Four small motors in a floor-cleaning robot each need the first gear of their reduction, and one gear is to serve them all. The motor shaft is 2 mm across, knurled, and stands 7 mm out of the motor's face; the mating wheels, module 0.5 with a profile shift of -0.3, lie between 2.5 and 6.0 mm from that face and have 48 teeth at 15 mm centres or 60 teeth at 18 mm. The gear runs in grease at up to 9,500 rpm with a peak load of 0.024 N m, a cover lies 11.8 mm from the motor's face, and the yearly need is 200,000.

Both centre distances call for 12 teeth of module 0.5. A 20-degree gear with so few teeth would be undercut at the root, so the profile is shifted by +0.3, which matches the wheels' -0.3.

The teeth are 3.5 mm wide, the full width of the mating wheel. The worst torque puts 0.024 / 0.003 = 8 N on a tooth, and 8 / (3.5 x 0.5 x 0.3) = 15 MPa at its root, well within what acetal stands. Acetal also runs quietly in grease and moulds accurately.

The bore is 1.96 mm, so it presses on to the 2 mm shaft and the knurl bites. It is blind: the shaft's end meets the bottom of the 4.5 mm deep hole just as the teeth reach their place, so no gauge is needed in assembly. A 4.4 mm hub closes the bore, and takes the moulding gate away from the teeth. A small chamfer starts the shaft.

CAD program (build123d, mm):

```python
"""Pinion. The shaft's end stops in its hub.

z = 0 is the end of the teeth toward the motor, 2.5 mm from the motor's face; z points away from the motor.
"""

import math
from build123d import *

LEAD_IN = 0.4  # chamfer at a hole's mouth unless another is given; this bore has 0.3
ADD = Mode.ADD
CUT = Mode.SUBTRACT
PINION = (0.5, 12)
SHIFT = 0.3  # on the 12-tooth pinions; their mates have as much less
STAGE_A = (2.5, 6)
SHAFT_D = 2
SHAFT_L = 7


def polar(angle, r, start=(0, 0)):
    return start[0] + r * math.cos(math.radians(angle)), start[1] + r * math.sin(math.radians(angle))


def discs(places, d):
    with BuildSketch() as s:
        with Locations(*places):
            Circle(d / 2)
    return s.sketch


def disc(d, x=0, y=0):
    return discs([(x, y)], d)


def outline(points, r=0):
    """A polygon, its corners rounded to r."""
    area = sum(a[0] * b[1] - a[1] * b[0] for a, b in zip(points, [*points[1:], points[0]]))
    with BuildSketch() as s:
        Polygon(*(points if area > 0 else points[::-1]), align=None)
        if r:
            fillet(s.vertices(), r)
    return s.sketch


def prisms(sketch, z0, z1, draft=0, on=Plane.XY):
    """The sketch's faces drawn from z0 to z1 of a plane; with draft they narrow toward z1."""
    way, solids = (1 if z1 > z0 else -1), []
    for face in sketch.faces():
        solid = Solid.extrude(face.moved(Location((0, 0, z0))), (0, 0, z1 - z0))
        if draft:
            walls = [f for f in solid.faces() if abs(f.normal_at().Z) < 0.5]
            solid = solid.draft(walls, Plane((0, 0, z0), z_dir=(0, 0, way)), draft)
        solids.append(solid.moved(on.location))
    return solids


def straight(sketch, z0, z1, mode=ADD, on=Plane.XY):
    add(prisms(sketch, z0, z1, 0, on), mode=mode)


def holes(places, d, z0, z1, on=Plane.XY):
    straight(discs(places, d), z0, z1, CUT, on)


def revolved(profile, x=0, y=0):
    """A solid of revolution about z from (r, z) points; a point (r, z, radius) is rounded."""
    with BuildPart() as p:
        with BuildSketch(Plane.XZ) as s:
            add(outline([point[:2] for point in profile]))
            for r, z, *radius in profile:
                if radius:
                    fillet(s.vertices().sort_by_distance((r, z, 0))[0], radius[0])
        revolve(axis=Axis.Z)
    return p.part.moved(Location((x, y, 0)))


def lead_in(places, d, z, inward, size=LEAD_IN):
    """Chamfers at the mouths of holes, which run on from z upward (1) or downward (-1)."""
    add([revolved([(0, z), (d / 2 + size, z), (d / 2 - 0.1, z + inward * (size + 0.1)), (0, z + inward * (size + 0.1))], x, y) for x, y in places], mode=CUT)


def teeth(module, count, shift=0.0):
    """An involute outline, 20 degrees, with a tooth on +x and the backlash of a moulded gear."""
    pitch, angle = module * count / 2, math.radians(20)
    base, tip, root = pitch * math.cos(angle), pitch + module * (1 + shift), pitch - module * (1.25 - shift)
    thick = module * (math.pi / 2 + 2 * shift * math.tan(angle) - 0.1)
    involute = lambda r: math.sqrt(max(r * r / base / base - 1, 0)) - math.acos(min(base / r, 1))
    half = lambda r: math.degrees(thick / pitch / 2 + involute(pitch) - involute(r))
    start = base if base > root + 0.2 * module else root
    edges, step = [], 360 / count
    for k in range(count):
        for side in (-1, 1):
            flank = [polar(k * step + side * half(r), r) for r in (start, (start + tip) / 2, tip)]
            edges.append(Edge.make_three_point_arc(*flank))
            if start > root:
                edges.append(Edge.make_line(polar(k * step + side * half(root), root), flank[0]))
        edges.append(Edge.make_line(polar(k * step - half(tip), tip), polar(k * step + half(tip), tip)))
        edges.append(Edge.make_line(polar(k * step + half(root), root), polar((k + 1) * step - half(root), root)))
    return Face(Wire(edges))


top, depth = STAGE_A[1] - STAGE_A[0], SHAFT_L - STAGE_A[0]
with BuildPart() as pinion:
    straight(teeth(*PINION, SHIFT), 0, top)
    straight(disc(4.4), top, depth + 1.2)
    holes([(0, 0)], SHAFT_D - 0.04, 0, depth)
    lead_in([(0, 0)], SHAFT_D - 0.04, 0, 1, 0.3)

result = pinion.part
```
